- Closes the top of a wheel module's gearbox: keeps grease in and dust out.
- Datum: steering axis x = y = 0, seat z = 0, mm. The housing's mounting face is at z = 5; nothing may stand above it.
- Seat: open to the housing's edge at x ±85 from y −165 to −84. Behind that it is a recess ±77.4 wide to y −56, ±66.4 to −29.6 and ±24.4 to 16.4, with corner radii of 8.4.
- To be covered: gear rooms of 69 diameter at (±37.9, −83.3) and 29 at (±49.1, −127.9); a wiring room within x ±47, y −160.5 to −113.5; a sensor room within x ±14, y −18 to 11.
- Turning shafts end at z = −0.3.
- M8 bolt heads at (±77.5, −58) stay reachable.
- M4 threads in the seat: (±80, −160), (±80, −101), (±6, −107), (±18.5, 7), (±8, −58), (±57, −46).
- 400 a year.

A flat plate does the whole job, so I cut it by laser from 4 mm aluminium 6061-T6 and anodise it. It lies 1 mm below the mounting face.

The shafts end only 0.3 mm under the seat, so the underside stays plain. Twelve screws spread over the outline hold it down on its sealant, eight of them close to the gear and sensor rooms. The holes are 4.5 mm with 9 mm countersinks, which sink the M4 heads and leave 1.75 mm of straight wall below them.

The outline follows the recess with 0.4 mm of gap, so a laser edge drops in without fitting. Beside each M8 bolt the corner is cut back; the nearest edge is 8.3 mm from the bolt's axis, clear of a 13 mm head. A tongue 48 mm wide reaches back over the sensor room.

The model, in CadQuery:

```python
"""Top cover."""

import cadquery as cq


def both_sides(*points):
    return [(side * x, *rest) for x, *rest in points for side in (1, -1)]


WIDTH = 170
FRONT = -165
PLATE_T, PLATE_R, PLATE_GAP = 4, 1, 0.4
BAY_END = -84
COVER_SCREWS, ROOF_SCREWS = both_sides((80, -160), (80, -101), (6, -107), (18.5, 7)), both_sides((8, -58), (57, -46))  # of the top cover
COVER_SIDE, COVER_STEP, COVER_WAIST, COVER_REAR, TONGUE_X, TONGUE_END, COVER_R = 77, -56, 66, -30, 24, 16, 8
SCREW_D, SINK_D = 4.5, 9


def rounded_plate(points, thickness):
    """A plate through (x, y) or (x, y, corner radius)."""
    plate = cq.Workplane("XY").polyline([p[:2] for p in points]).close().extrude(thickness)
    for x, y, r in (p for p in points if len(p) > 2):
        corner = cq.selectors.NearestToPointSelector((x, y, thickness / 2))
        plate = plate.edges("|Z").edges(corner).fillet(r)
    return plate


def symmetric(points):
    """The right half of an outline, and its mirror image."""
    return [*points, *((-x, *rest) for x, *rest in reversed(points))]


def cover_outline():
    """The top cover lies on the bay and is let in over the top gears and the steering sensor; it laps the gear rooms by 3.5 or more"""
    end = BAY_END - PLATE_GAP
    return symmetric([(WIDTH / 2, FRONT, PLATE_R), (WIDTH / 2, end, PLATE_R), (COVER_SIDE, end), (COVER_SIDE, -66.2, PLATE_R), (72, -66.2), (COVER_WAIST, COVER_STEP),
                      (COVER_WAIST, COVER_REAR, COVER_R), (TONGUE_X, COVER_REAR), (TONGUE_X, TONGUE_END, COVER_R)])


cover = rounded_plate(cover_outline(), PLATE_T)

result = (
    cover.copyWorkplane(cq.Workplane("XY", origin=(0, 0, PLATE_T)))
    .pushPoints(COVER_SCREWS + ROOF_SCREWS)
    .cskHole(SCREW_D, SINK_D, 90)
)
```
